- Datum: lower end of the gear, on its axis; a fixed 1.5 mm steel pin runs through it.
- Input: a pinion 9 mm to one side, 9 teeth, module 0.4, 20 degrees, shift +0.35, z 4.4 to 8.25. Reduction 4:1.
- Output: a wheel 11.2 mm to the other side, 23 teeth, module 0.7, 25 degrees, shift -0.2, z 0 to 4.4. Reduction 2.56:1. Its shaft goes on upward, 6.8 mm across.
- End faces: another gear on the pin at z -0.05; a boss of the case, 3.6 mm across, reaching down to z 7.15. The case's roof is at z 9.35.
- Job: third of four reductions in a hobby servo: 0.27 N m at stall, a third of that in use, up to 160 rpm.
- Greased, damp air; 100,000 a year at low cost.

Both sets of teeth work hard. At stall the nine teeth of module 0.7 carry 0.27 N m / 3.15 mm = 86 N, and the wheel's carry 0.27 N m / 7.2 mm = 38 N. Rounded roots keep the stress to an estimated 59 and 69 MPa, still to be tested. Injection-moulded 30% glass-filled nylon can take that and costs far less than cut metal.

The wheel above has 36 teeth of module 0.4 and a 3.4 mm face. Its tips pass the output's shaft with 0.3 mm to spare.

The case's boss comes down to z 7.15, below the wheel's top, so the wheel is cored 1.7 mm deep from above and the boss dips into it. The core also avoids a thick lump of plastic. A short hub in it ends 0.1 mm under the boss.

The bore is 1.55 mm and runs 7 mm along the pin, which steadies the gear against its two offset tooth loads. Three gates on the cored floor stay clear of the thrust faces.

CAD program (CadQuery, mm):

```python
"""Third gear. Wheel of the third stage, cored on top, over the pinion of the fourth"""

from math import acos, cos, hypot, pi, radians, sin, sqrt, tan
import cadquery as cq

STAGE_1 = (0.3, 9, 51, 0.4, 0.9, 20)
STAGE_2 = (0.3, 11, 49, 0.45, 1.7, 20)
STAGE_3 = (0.4, 9, 36, 0.35, 3.4, 20)
STAGE_4 = (0.7, 9, 23, 0.2, 4.4, 25)
BACKLASH = 0.03  # comes off the wheels' teeth; gears and case are of one resin and swell alike
FACE_1, FACE_2, FACE_3, FACE_4 = STAGE_1[4], STAGE_2[4], STAGE_3[4], STAGE_4[4]
DECK = 22
CASE_GAP, GEAR_GAP = 0.25, 0.45  # from a wheel's face to the case, and to the next wheel, which floats too
WHEEL_1_Z = DECK + CASE_GAP
WHEEL_2_Z = WHEEL_1_Z + FACE_1 + GEAR_GAP
PINION_4_Z = WHEEL_4_Z = WHEEL_2_Z + FACE_2 + GEAR_GAP
WHEEL_4_TOP = WHEEL_4_Z + FACE_4
WHEEL_3_Z = WHEEL_4_TOP + GEAR_GAP
GEAR_TOP = WHEEL_3_Z + FACE_3
GEAR_RIM = 1.1
PIN_D = 1.5
GEAR_BORE_D = PIN_D + 0.05  # running fit, with 0.02 of play at the least
PIN_BOSS_D = 3.6
HUB_3_TOP = 32.8


def level(z):
    return cq.Workplane("XY", origin=(0, 0, z))


def polar(r, angle):
    return r * cos(angle), r * sin(angle)


def involute_teeth(z, module, teeth, shift, pressure_angle, thinning, phase):
    """A spur gear's outline at height z, with fully rounded roots; a tooth points toward phase."""
    alpha, step = radians(pressure_angle), 2 * pi / teeth
    pitch_r = module * teeth / 2
    base_r, tip_r, root_r = pitch_r * cos(alpha), pitch_r + module * (1 + shift), pitch_r - module * (1.25 - shift)

    def half(r):
        """Half the angle that a tooth takes at radius r; inside the base circle its flanks are radial."""
        a = acos(min(base_r / r, 1))
        return (pi / 2 + 2 * shift * tan(alpha) - thinning / module) / teeth + tan(alpha) - alpha - tan(a) + a

    def roll(r):
        return sqrt(max(r * r - base_r * base_r, 0))

    # The root's round touches the root circle and both flanks
    round_r = 0
    for _ in range(20):
        round_r = base_r * (step / 2 - half(root_r + round_r))
    start, gap = max(roll(root_r + round_r) - round_r, 0), step / 2 - half(base_r)
    foot_r = hypot(base_r, start) if start else root_r * cos(gap) / (1 - sin(gap))

    flank = [hypot(base_r, start + (roll(tip_r) - start) * f) for f in (0, 0.3, 0.55, 0.8, 1)]
    outline = level(z).moveTo(*polar(foot_r, radians(phase) - half(foot_r)))
    for k in range(teeth):
        mid = radians(phase) + k * step
        if not start:
            outline = outline.lineTo(*polar(base_r, mid - half(base_r)))
        outline = (
            outline.spline([polar(r, mid - half(r)) for r in flank[1:]], includeCurrent=True)
            .threePointArc(polar(tip_r, mid), polar(tip_r, mid + half(tip_r)))
            .spline([polar(r, mid + half(r)) for r in flank[-2::-1]], includeCurrent=True)
        )
        if not start:
            outline = outline.lineTo(*polar(foot_r, mid + half(foot_r)))
        outline = outline.threePointArc(
            polar(root_r, mid + step / 2), polar(foot_r, mid + step - half(foot_r))
        )
    return outline.close()


def pinion(z, stage):
    module, teeth, _, shift, _, pressure_angle = stage
    return involute_teeth(z, module, teeth, shift, pressure_angle, 0, 0)


def wheel(z, stage):
    module, _, teeth, shift, _, pressure_angle = stage
    return involute_teeth(z, module, teeth, -shift, pressure_angle, BACKLASH, 180 + 180 / teeth)


def rim_bore(stage):
    """The inner diameter of a cored wheel's rim."""
    return stage[0] * (stage[2] - 2.5 - 2 * stage[3]) - 2 * GEAR_RIM


wheel_z, top = WHEEL_3_Z - PINION_4_Z, GEAR_TOP - PINION_4_Z
core = level(top).circle(rim_bore(STAGE_3) / 2).extrude(-FACE_3 / 2, taper=2)
hub = (
    level(top - FACE_3 / 2)
    .circle((PIN_BOSS_D + 0.4) / 2)
    .extrude(HUB_3_TOP - GEAR_TOP + FACE_3 / 2, taper=2)
)
bore = level(0).circle(GEAR_BORE_D / 2).extrude(top)

result = (
    pinion(0, STAGE_4)
    .extrude(wheel_z)
    .union(wheel(wheel_z, STAGE_3).extrude(FACE_3))
    .cut(core)
    .union(hub)
    .cut(bore)
)
```
